- Joins a prosthetic foot's C-shaped ankle spring to the leg's standard connector.
- Origin: the C's axis; z up the leg, y to the heel.
- Below: the spring's outer leaf, radius 35.5 mm, 4 mm thick, 40 mm wide, ending 45° above the heel side, its outer edge there rounded to 2.2 mm. It must not turn or creep.
- Above: a receiver rocks on a dome of radius 25.3 mm centred at z 24.5. A steel pyramid with a 23.4 mm round collar, 3 mm deep, and a 15.9 mm square spigot, 4 mm long, sits flush in it.
- An M10 bolt along z pulls with 20 kN.
- At y 35.1, z 17.1 a 5 mm cross pin with an M4 tip, its last 1 mm before the tip tapered, holds a link 6 mm wide on a bush 7.6 mm long. The link pulls up to 3.6 kN, tilts 4° each way and needs 14 mm round the pin.
- A rubber stop with a cradle of radius 5 mm meets the underside there.
- Ankle moment: 289 N m ultimate. Sweat. 1,500 a year.

Strength at low weight points to aluminium 7075-T6. The faces lie in two directions, so it is milled from above and from each side, then anodised against sweat with the fits masked.

The underside is an arc that seats on the leaf. At the rear a short hook comes down over the leaf's end, so the adapter can't turn on its single bolt.

Behind the hook, two lugs carry the pin. Their 4.5 mm radius fits the rubber cradle and leaves 2 mm of metal round the pin. The shorter bearing length is 3.5 mm: 1,800 / (5 × 3.5) = 103 MPa at the highest pull. An 8 mm fork gives the link 1 mm on each side for its tilt.

On top, the sphere runs out to nearly 20 mm radius before it blends into the skirt. The square pocket is 0.3 mm deeper than the spigot, so the pyramid seats on its collar.

CAD program (CadQuery, mm):

```python
"""Adapter."""

import math
import cadquery as cq

LEAD_IN = 0.4
C_WIDTH = 40
C_OUTER = 35.5
C_TOP_END = 45
UPPER_HOLE = 10.5
JOURNAL_SEAT = 5
JOURNAL_THREAD = 4
FRONT_SHOULDER_X = 8.5
FRONT_JOURNAL_R, FRONT_JOURNAL_ANGLE = 39, 26
DOME_R, DOME_Z = 25.3, 24.5
SKIRT_R, SKIRT_SLOPE, SKIRT_BLEND, TAIL_R = 20.5, 30, 6, 43.5
SKIRT_Z = DOME_Z + math.sqrt(DOME_R**2 - SKIRT_R**2)
NOSE_R, NOSE_SLOPE, NOSE_ANGLE, NOSE_LIP = 24.5, 53, 137, 3.5
NOSE_HALF, NOSE_CORNER_Y, NOSE_CORNER, FACET_SLOPE = 14, -14, 4, 59
LUG_R, LUG_FROM, LUG_TO, LUG_TAPER = 4.5, 215, 395, 10
HOOK_R, HOOK_TIP, TAIL_BLEND = 31, 1, 12
HOOK_ROOT = 2.1
FORK_SLOT, FORK_R, FORK_CENTRE = 8, 25, (40, 7.5)  # leaves the link room when the foot rolls
COLLAR_D, COLLAR_DEPTH = 23.5, 3
COLLAR_Z = DOME_Z + math.sqrt(DOME_R**2 - (COLLAR_D / 2) ** 2)
SPIGOT_FLATS, SPIGOT_CORNER, SPIGOT_DEPTH = 16, 4.5, 4
FLOOR_PLAY = 0.3
BOLT_FACE = 51.5


def polar(r, angle, centre=(0, 0)):
    return (centre[0] + r * math.cos(math.radians(angle)), centre[1] + r * math.sin(math.radians(angle)))


def tan(angle):
    return math.tan(math.radians(angle))


NOSE = polar(C_OUTER + NOSE_LIP, NOSE_ANGLE)
EYE = polar(FRONT_JOURNAL_R, FRONT_JOURNAL_ANGLE)
LUG_HALF = C_WIDTH / 2 - (EYE[0] - polar(C_OUTER, C_TOP_END)[0]) * tan(LUG_TAPER)


def upper_hole():
    return cq.Workplane("XY").circle(UPPER_HOLE / 2).extrude(BOLT_FACE + 5)


def journal_seat(at, half, shoulder):
    """A journal's lead-in, its reamed seat up to the shoulder and the thread beyond; half is how far the faces lie from the middle."""
    r, thread, flare = JOURNAL_SEAT / 2, JOURNAL_THREAD / 2, 2
    return (
        cq.Workplane("XY", origin=(0, *at))
        .polyline([(-half - flare, 0), (half + flare, 0), (half + flare, thread), (shoulder, thread), (shoulder, r),
                   (LEAD_IN - half, r), (-half - flare, r + LEAD_IN + flare)])
        .close()
        .revolve(360, (0, 0), (1, 0))
    )


def skirt_z(r):
    return SKIRT_Z - (r - SKIRT_R) * tan(SKIRT_SLOPE)


def dome_line():
    """From the top of the dome outward, as (r, z): the sphere blends into a flat cone."""
    middle, slope = (0, DOME_Z), math.radians(SKIRT_SLOPE)
    # distance from the middle of the dome to the line of the cone
    reach = SKIRT_R * math.sin(slope) + (SKIRT_Z - DOME_Z) * math.cos(slope)
    angle = 90 - SKIRT_SLOPE - math.degrees(math.acos((reach + SKIRT_BLEND) / (DOME_R + SKIRT_BLEND)))
    blend = polar(DOME_R + SKIRT_BLEND, angle, middle)
    blend_from, blend_to = angle + 180, 270 - SKIRT_SLOPE
    return (
        cq.Workplane("XZ")
        .moveTo(0, DOME_Z + DOME_R)
        .threePointArc(polar(DOME_R, (90 + angle) / 2, middle), polar(DOME_R, angle, middle))
        .threePointArc(polar(SKIRT_BLEND, (blend_from + blend_to) / 2, blend), polar(SKIRT_BLEND, blend_to, blend))
        .lineTo(2 * DOME_R, skirt_z(2 * DOME_R))
    )


def dome_air():
    """What is cut away over the dome and its skirt, which falls more steeply in front."""
    top, far = DOME_Z + DOME_R, 2 * DOME_R
    air = dome_line().lineTo(far, top + 1).lineTo(0, top + 1).close().revolve(360, (0, 0), (0, 1))
    front = (
        cq.Workplane("XZ")
        .polyline([(NOSE_R - 1, skirt_z(NOSE_R) + tan(NOSE_SLOPE)),
                   (far - 1, skirt_z(NOSE_R) - (far - 1 - NOSE_R) * tan(NOSE_SLOPE)),
                   (far - 1, top)])
        .close()
        .revolve(180, (0, 0), (0, -1))
    )
    return air.union(front)


def adapter_side():
    """The adapter from the side: the seat on the C-spring, the hook over its end, the lug of the front journal and the facet."""
    toe, corner, crest, top = polar(C_OUTER, NOSE_ANGLE), polar(C_OUTER, C_TOP_END), polar(TAIL_R, C_TOP_END), COLLAR_Z + 1
    facet = (NOSE[0], NOSE[1] + 0.5)
    side = (
        cq.Workplane("YZ", origin=(-C_WIDTH, 0, 0))
        .moveTo(*toe)
        .threePointArc(polar(C_OUTER, (NOSE_ANGLE + C_TOP_END) / 2), corner)
        .lineTo(*polar(HOOK_R, C_TOP_END))
        .lineTo(*polar(LUG_R, LUG_FROM, EYE))
        .threePointArc(polar(LUG_R, (LUG_FROM + LUG_TO) / 2, EYE), polar(LUG_R, LUG_TO, EYE))
        .lineTo(*crest)
        .lineTo(crest[0], top)
        .lineTo(facet[0] + (top - facet[1]) / tan(FACET_SLOPE), top)
        .lineTo(*facet)
        .lineTo(*NOSE)
        .close()
        .extrude(2 * C_WIDTH)
    )
    for point, r in ((corner, HOOK_ROOT), (polar(HOOK_R, C_TOP_END), HOOK_TIP), (crest, TAIL_BLEND)):
        side = side.edges(cq.selectors.NearestToPointSelector((0, *point))).fillet(r)
    return side


def adapter_plan():
    half, start, back = C_WIDTH / 2, polar(C_OUTER, C_TOP_END)[0], EYE[0] + LUG_R + 0.5
    corners = [(NOSE_HALF, NOSE[0] - 0.5), (half, NOSE_CORNER_Y), (half, start), (half - (back - start) * tan(LUG_TAPER), back)]
    return (
        cq.Workplane("XY")
        .polyline(corners + [(-x, y) for x, y in reversed(corners)])
        .close()
        .extrude(COLLAR_Z + 0.5)
        .edges("|Z")
        .filter(lambda edge: edge.Center().y < 0)
        .fillet(NOSE_CORNER)
    )


seat_z = COLLAR_Z - COLLAR_DEPTH
fork = cq.Workplane("YZ").center(*FORK_CENTRE).circle(FORK_R).extrude(FORK_SLOT / 2, both=True)
collar = cq.Workplane("XY", origin=(0, 0, seat_z)).circle(COLLAR_D / 2).extrude(2 * COLLAR_DEPTH)
spigot = (
    cq.Workplane("XY", origin=(0, 0, seat_z))
    .rect(SPIGOT_FLATS, SPIGOT_FLATS)
    .extrude(-SPIGOT_DEPTH - FLOOR_PLAY)
    .edges("|Z")
    .fillet(SPIGOT_CORNER)
)
rim = SPIGOT_FLATS / 2 + 1

result = (
    adapter_plan()
    .intersect(adapter_side())
    .cut(dome_air())
    .cut(fork)
    .cut(collar)
    .cut(spigot)
    .edges(cq.selectors.BoxSelector((-rim, -rim, seat_z - 0.1), (rim, rim, seat_z + 0.1), boundingbox=True))
    .chamfer(LEAD_IN)
    .cut(upper_hole())
    .cut(journal_seat(EYE, LUG_HALF, FRONT_SHOULDER_X))
)
```
